The forearm of a robot rolls about its own axis, driven through this gear on the rear end of a hollow steel spindle. Distances count forward along the spindle, from the locknut's face.

- Spindle: 40.01 mm across, bore 25, with a key 6 mm wide and 16 long, centred at 9.5.
- The locknut clamps the gear against a bearing's inner ring at 18. The housing's floor lies level with that ring's face.
- The driving pinion has 24 teeth, module 1.5, 20°, from −1 to 15, with its centre 72 mm away.
- Torque is 60 N m in running and 130 at peak, and reverses in every cycle. There may be no slack on the spindle.
- It must come off in service without damage to the bearing.
- Grease lubrication; 0.12 mm of play in the mesh, shared by both gears.
- 400 a year.

Seventy-two teeth give the 72 mm centre distance: 1.5 × (72 + 24) / 2. At peak the teeth carry 130 / 0.054 = 2.4 kN. Over 14 mm of width that is about 270 MPa in bending, so the gear is case-hardened 16MnCr5.

A key alone would knock at each reversal. The bore is 39.98 mm, 0.03 under the spindle, and the wheel is shrunk on. At about 42 MPa of pressure the fit carries 0.12 × 42 × π × 40² / 2 × 17 = 215 N m, more than the peak. The key is a second hold.

A hub, 52 mm across, stands 4 mm proud in front. It passes the locknut's force to the bearing's ring and keeps the toothed disc 4 mm off the housing's floor.

Three M6 threads on a 76 mm circle take a puller from the rear, so nothing pulls on the bearing. They are plugged during hardening to stay soft, and the bore is ground last.

CAD program (CadQuery, mm):

```python
"""Roll wheel."""

import math
import cadquery as cq

LEAD_IN = 0.5
LIGHT = 0.01
TIGHT = 0.03
BACKLASH = 0.12
MODULE, TEETH, WIDTH = 1.5, 72, 14
TIP_D = MODULE * (TEETH + 2)
HUB_D, HUB_END = 52, 18
ROLL_SEAT = 40 + LIGHT  # 32008
BORE = ROLL_SEAT - TIGHT
ROLL_PULLER_CIRCLE = 76
THREAD, TAP_DRILL, THREAD_DEPTH = 6, 5, 11
KEY_WIDTH, KEY_SHAFT = 6, 40


def half_gap(module, teeth, thinning, radius):
    """Half the angle between two 20 degree involute teeth at a radius, in radians."""
    pressure = math.radians(20)
    there = math.acos(min(module * teeth / 2 * math.cos(pressure) / radius, 1))
    return (math.pi / 2 + thinning / module) / teeth + math.tan(there) - there - math.tan(pressure) + pressure


def flank(module, teeth, dedendum, thinning):
    """One side of a tooth gap from the root out past the tip, as (along the gap's middle, across)."""
    pitch = module * teeth / 2
    root, tip = pitch - module * dedendum, pitch + module * 1.08
    points = []
    for r in (root, (root + tip) / 2, tip):
        a = half_gap(module, teeth, thinning, r)
        points.append((r * math.cos(a), r * math.sin(a)))
    return points


# The turned blank, with a lead-in on every outside corner
tip, hub, bore = TIP_D / 2, HUB_D / 2, BORE / 2
blank = (
    cq.Workplane("XZ")
    .polyline([
        (tip - LEAD_IN, 0),
        (tip, LEAD_IN),
        (tip, WIDTH - LEAD_IN),
        (tip - LEAD_IN, WIDTH),
        (hub, WIDTH),
        (hub, HUB_END - LEAD_IN),
        (hub - LEAD_IN, HUB_END),
        (bore + LEAD_IN, HUB_END),
        (bore, HUB_END - LEAD_IN),
        (bore, LEAD_IN),
        (bore + LEAD_IN, 0),
    ])
    .close()
    .revolve(360, (0, 0), (0, 1))
)

# Tapped puller holes
spots = cq.Workplane("XY").polarArray(ROLL_PULLER_CIRCLE / 2, 60, 360, 3)
threads = spots.circle(THREAD / 2).extrude(THREAD_DEPTH)
drills = spots.circle(TAP_DRILL / 2).extrude(WIDTH + 2)

# Keyway
keyway_top = KEY_SHAFT / 2 + 0.4 * KEY_WIDTH + 0.2
keyway = cq.Workplane("XY").box(keyway_top, KEY_WIDTH, 200, centered=(False, True, True))

# Tooth gaps; a tooth stands on +x
(x0, y0), (x1, y1), (x2, y2) = flank(MODULE, TEETH, 1.25, BACKLASH / 2)
over = x2 + 1
gap = (
    cq.Workplane("XY")
    .moveTo(x0, -y0)
    .threePointArc((x1, -y1), (x2, -y2))
    .lineTo(over, -y2)
    .lineTo(over, y2)
    .lineTo(x2, y2)
    .threePointArc((x1, y1), (x0, y0))
    .close()
    .extrude(WIDTH)
    .val()
)
gaps = (
    cq.Workplane("XY")
    .polarArray(0, 180 / TEETH, 360, TEETH)
    .eachpoint(lambda loc: gap.moved(loc))
)

result = blank.cut(threads).cut(drills).cut(keyway).cut(gaps)
```
